A robot joint's motor housing needs a rear closure that also carries the rotor's rear bearing. Take the housing's rear face as datum. The housing is 160 mm across outside, with a 136 mm bore. The bearing is 17 × 26 × 5 mm and lies from 2 mm inside the datum to 3 mm behind it, with a 0.6 mm wave spring of 40 N behind it. A 5 Nm brake mounts 5 mm behind the datum, by three M3 screws on a 92 mm circle, one of them opposite the motor leads. Behind the shield comes a cap with a 136 mm bore, its rim 4 mm behind the datum. Its four M4 screws pass into the housing on a 148 mm circle, 25° to each side of the motor leads and of the point opposite them. Three motor leads pass together, as a 6 mm bundle 59 mm from the axis. We make 72 a year.

Rotor, brake and cap must all run true to the housing, so everything round is turned in 6061 in two chuckings. A spigot 2 mm long fits the housing's bore, and a second, 1 mm long, centres the cap. Between them a 4 mm flange is clamped by the cap's own four M4 screws, so the shield needs none.

The bearing seat is 26.04 mm wide. That leaves a gap for retaining compound, which sets while the wave spring takes up the end play. A 1.4 mm lip with a 23 mm hole backs the spring and lets the shaft through.

The brake's M3 threads go through the full depth. At 5 Nm each screw sees only 5 / 0.046 / 3 = 36 N. An 8 mm hole takes an insulating bush for the leads. The bolt circles are drilled in a jig, and the part is anodised.

The model, in build123d:

```python
"""Large end shield. z = 0 is the joint's output face; the housing's rear face, the datum, lies at z = -100.5, and what is behind it lies further down."""

import math
from types import SimpleNamespace as Sizes
from build123d import *

LARGE = Sizes(name="Large", unit="strain wave reducer unit size 40, 160:1, with crossed roller bearing", ratio=160, r=80, pilot=63.5, out=46, race=52,
              cup=24, teeth=43, flange=33, joint=45, spline=66, spline_r=62, flex=50, stator=68, air=42, hub=33, stack=24, room=68, brake=53,
              flange_r=72, flange_screw=6, flange_count=12, out_r=36, out_screw=8, out_count=6, out_turn=0, out_depth=18, cap_r=74, lead_r=59,
              dowel=8, dowel_turn=30, board_d=130, board_screw_r=46, board_turn=30, bush=8, bush_bore=6.6, lead=6)
SMALL = Sizes(name="Small", unit="strain wave reducer unit size 20, 100:1, with crossed roller bearing", ratio=100, r=46.5, pilot=36, out=23, race=28,
              cup=17, teeth=33, flange=28, joint=38, spline=46, spline_r=33.5, flex=25, stator=34, air=20, hub=15, stack=20, room=36, brake=35,
              flange_r=41, flange_screw=5, flange_count=8, out_r=16, out_screw=6, out_count=4, out_turn=45, out_depth=13, cap_r=41, lead_r=30,
              dowel=6, dowel_turn=90, board_d=70, board_screw_r=31, board_turn=60, bush=5.5, bush_bore=4.2, lead=3.5)
BEARING_D, BEARING_W = 26, 5  # 6803
BOND = 0.04
WAVE_SPRING_T = 0.6
BRAKE_T = 12
SPACER_T = 5.5
LEAD_ANGLE = 90
for j in (LARGE, SMALL):
    j.wall = j.spline + 1.5 + BEARING_W
    j.rear = j.wall + j.stack + 4
    j.brake_at = j.rear + 5
    j.board = j.brake_at + BRAKE_T + SPACER_T
    j.length = j.board + (14 if j is LARGE else 13)
DOWN = (0, 0, -1)
CLEARANCE = {3: 3.4, 4: 4.5, 5: 5.5, 6: 6.6, 8: 9, 10: 11}
COUNTERBORE = {3: 6.5, 4: 8, 5: 10, 6: 11, 8: 15}
CUT = Mode.SUBTRACT


def facing(way, points):
    """Places of holes and screws on a face that looks that way."""
    return [Plane(point, z_dir=way).location for point in points]


def polar(r, angle, z=0):
    return r * math.cos(math.radians(angle)), r * math.sin(math.radians(angle)), z


def circle_of(r, count, z, turn=0):
    return [polar(r, turn + 360 * k / count, z) for k in range(count)]


def holes(spots, d, depth):
    """Plain, reamed or tapped holes; threads stand at their major diameter."""
    add([spot * Solid.make_cylinder(d / 2, depth, Plane.XY.offset(-depth)) for spot in spots], mode=CUT)


def screw_holes(spots, size, depth, seat=0):
    holes(spots, CLEARANCE[size], depth)
    if seat:
        holes(spots, COUNTERBORE[size], seat)


def turned(points, mode=Mode.ADD, at=Location()):
    """Revolves (radius, z) about z; a third number chamfers that corner."""
    corners = []
    for k, (r, z, *size) in enumerate(points):
        for other in (points[k - 1], points[(k + 1) % len(points)]) if size else (None,):
            step = size[0] / math.dist(other[:2], (r, z)) if other else 0
            corners.append((r + step * (other[0] - r), 0, z + step * (other[1] - z)) if other else (r, 0, z))
    add(at * Solid.revolve(Face(Wire.make_polygon(corners)), 360, Axis.Z), mode=mode)


def cap_spots(j, depth):
    return facing(DOWN, [polar(j.cap_r, angle, -depth) for angle in (65, 115, 245, 295)])


def board_spots(j, depth):
    return facing(DOWN, circle_of(j.board_screw_r, 3, -depth, j.board_turn))


def lead_spot(j, depth):
    return facing(DOWN, [polar(j.lead_r, LEAD_ANGLE, -depth)])


j = LARGE

front, flange, bore = 2 - j.rear, -j.rear - 4, (BEARING_D + BOND) / 2
floor = front - BEARING_W - WAVE_SPRING_T
with BuildPart() as part:
    turned([(bore, front, 0.3), (j.stator - 0.02, front, 0.5), (j.stator - 0.02, -j.rear), (j.r, -j.rear), (j.r, flange), (j.room - 0.05, flange),
            (j.room - 0.05, -j.brake_at, 0.3), (11.5, -j.brake_at), (11.5, floor), (bore, floor)])
    screw_holes(cap_spots(j, j.rear + 4), 4, 4)
    holes(board_spots(j, j.brake_at), 3, 7)
    holes(lead_spot(j, j.brake_at), j.bush, 7)

result = part.part
```
